- Floor of an outdoor air conditioner's case. It carries the compressor and ties the case together at the bottom.
- Datum: middle of the underside; x across, y toward the weather, z up.
- Side panels: inner faces at x ±222.7; 3.2 rivets at y -55, -11 and 70, z 9. Their lips, front and rear, reach in to x ±204.
- Front and rear panels: gasket planes at y ±98.2; M4 screws at x ±153, z 9, in rivet nuts that take 6 mm holes.
- Compressor, 8 kg, on rubber mounts 26 across: three M5 studs on a 140 circle about (90, 40), one of them at (90, -30).
- Inner wall's foot: rivets at x 0 and ±150, y -55.
- Mounting angle underneath: rivets at x 0, ±95 and ±190, y -79.
- Earth: the rivets to the side panels bond the pan, and those to the mounting angle bond the angle.
- Two drain hoses, 12 across, hang through at x -90 and -30, y -34.
- Rain blows in from the rear and must get out. -40 to 55 °C.
- 4,000 a year.

The pan carries 8 kg of shaking compressor and stands in rain, so I take 1.2 mm galvanised steel, punched, bent and powder-coated. Four upturned flanges, 19.5 mm high, make it a shallow tray. The end ones fit inside the side panels. The long ones stop short of the corners to leave room for the side panels' lips.

Seven ribs, 3 mm high and 60 mm apart, stiffen the floor across its depth. At that pitch they pass between the three stud holes, so the rubber mounts stand on flat sheet. Three 6 mm holes between the ribs let the rain out.

The hose holes are 12.5 mm with a collar drawn 2 mm upward. The hose then meets a drawn wall instead of a punched edge, and water on the floor runs to the rain holes first. The rivet holes are 3.3 mm, except at the wall's foot, where 4.2 mm takes up the wall's bending error. The 3.3 mm holes are masked from the powder: their rivets carry the earth bond and need bare metal, and a coat of 0.06 mm would leave only 3.18 mm for a 3.2 mm rivet. The holes for the studs and the rivet nuts are masked too: the same coat would close them from 5 and 6 mm to 4.88 and 5.88 mm, and neither would go in.

CAD program (CadQuery, mm):

```python
"""Base pan."""

import cadquery as cq

WIDTH, DEPTH = 450, 200  # of the case, the rear panel's returns included
T = 0.8
T_HEAVY = 1.2
LIP, TAB = 19.5, 18  # return lips of the case; flanges of the inner sheets
EDGE = 9  # from the body's edges to screws and rivets
SEAM = 0.5
NUT_HEAD_T = 1
REAR_PLAY = 0.7  # each side, between the case and the rear panel's returns, for coats and bends
CASE_W = WIDTH - 2 * (T + REAR_PLAY)  # over the two sides
SIDE, FRONT, REAR = CASE_W / 2, -DEPTH / 2, DEPTH / 2
LIP_Y, REAR_LIP_Y = FRONT + T + NUT_HEAD_T, REAR - T - NUT_HEAD_T
PANEL_SCREW_X = 153
PAN_RIVET_Y = (-55, -11, 70)
RIB_W, RIB_H, RIB_R = 8, 3, 3  # one tool embosses the ribs of base pan and inner wall
BASE_RIBS, BASE_RIB_PITCH, BASE_RIB_L, BASE_RIB_Y = 7, 60, 114, 22
RAIN_HOLE, RAIN_AT = 6, (30, 20)
RIVET_HOLE = 3.3
RIVET_WIDE = 4.2
NUT_HOLE = 6
FLANGE_RIVET_Y = -79
FLANGE_RIVET_X = (-190, -95, 0, 95, 190)
APRON_Y = -64
WALL_TOP_RIVET_X = (-150, 0, 150)
COMPRESSOR_X = 90
COMPRESSOR_Y = 40
FOOT_PCD = 140
MOUNT_STUD = 5
DRAIN_X, DRAIN_Y = (-90, -30), -34  # the two drain hoses
OUTLET_D = 12.5
OUTLET_COLLAR = 2
BOTH = (-1, 1)

BASE_RIVETS = [(y, EDGE) for y in PAN_RIVET_Y]
BASE_NUTS = [(s * PANEL_SCREW_X, EDGE) for s in BOTH]
WALL_FOOT_RIVETS = [(x, APRON_Y + TAB / 2) for x in WALL_TOP_RIVET_X]
BASE_FLANGE_RIVETS = [(x, FLANGE_RIVET_Y) for x in FLANGE_RIVET_X]
OUTLETS = [(x, DRAIN_Y) for x in DRAIN_X]


def channel(plane, width, leg, t, length):
    """A U of folded sheet whose back lies on the plane's x axis, centred on the origin."""
    w = width / 2
    return (
        cq.Workplane(plane)
        .moveTo(-w, leg)
        .lineTo(-w, 2 * t)
        .tangentArcPoint((-w + 2 * t, 0), relative=False)
        .lineTo(w - 2 * t, 0)
        .tangentArcPoint((w, 2 * t), relative=False)
        .lineTo(w, leg)
        .lineTo(w - t, leg)
        .lineTo(w - t, 2 * t)
        .tangentArcPoint((w - 2 * t, t), relative=False)
        .lineTo(-w + 2 * t, t)
        .tangentArcPoint((-w + t, 2 * t), relative=False)
        .lineTo(-w + t, leg)
        .close()
        .extrude(length / 2, both=True)
    )


def pan(t):
    """Base or top: its end flanges lie inside the sides, its long ones flush with their lips."""
    ends = channel("XZ", 2 * (SIDE - T), LIP, t, REAR_LIP_Y - LIP_Y - 4 * t)
    longs = channel("YZ", REAR_LIP_Y - LIP_Y, LIP, t, 2 * (SIDE - LIP - SEAM))
    rivets = cq.Workplane("YZ").pushPoints(BASE_RIVETS).circle(RIVET_HOLE / 2).extrude(SIDE, both=True)
    nuts = cq.Workplane("XZ").pushPoints(BASE_NUTS).circle(NUT_HOLE / 2).extrude(REAR, both=True)
    return ends.union(longs).cut(rivets).cut(nuts)


above = cq.Workplane("XY", origin=(0, 0, LIP))
collars = (
    cq.Workplane("XY")
    .pushPoints(OUTLETS)
    .circle((OUTLET_D + T_HEAVY) / 2)
    .extrude(T_HEAVY + OUTLET_COLLAR)
)

base = pan(T_HEAVY).union(collars)
base = base.copyWorkplane(above).pushPoints(BASE_FLANGE_RIVETS).hole(RIVET_HOLE)
base = (
    base.copyWorkplane(cq.Workplane("XY", origin=(COMPRESSOR_X, COMPRESSOR_Y, LIP)))
    .polarArray(FOOT_PCD / 2, -90, 360, 3)
    .hole(MOUNT_STUD)  # for the compressor's clinch studs
)
base = base.copyWorkplane(above).pushPoints(WALL_FOOT_RIVETS).hole(RIVET_WIDE)
base = base.copyWorkplane(above).pushPoints(OUTLETS).hole(OUTLET_D)  # the drain hoses pass here

# Ribs along y, embossed from the underside
rib = (
    cq.Workplane("XY")
    .placeSketch(
        cq.Sketch()
        .rect(RIB_W + 2 * RIB_H, BASE_RIB_L + 2 * RIB_H)
        .vertices()
        .fillet(RIB_R + RIB_H)
    )
    .extrude(RIB_H, taper=45)
)
for k in range(BASE_RIBS):
    x = (k - (BASE_RIBS - 1) / 2) * BASE_RIB_PITCH
    base = base.union(rib.translate((x, BASE_RIB_Y, T_HEAVY))).cut(rib.translate((x, BASE_RIB_Y, 0)))

base = (
    base.copyWorkplane(cq.Workplane("XY", origin=(*RAIN_AT, LIP)))
    .rarray(2 * BASE_RIB_PITCH, 1, 3, 1)
    .hole(RAIN_HOLE)  # rain leaves here
)

result = base
```
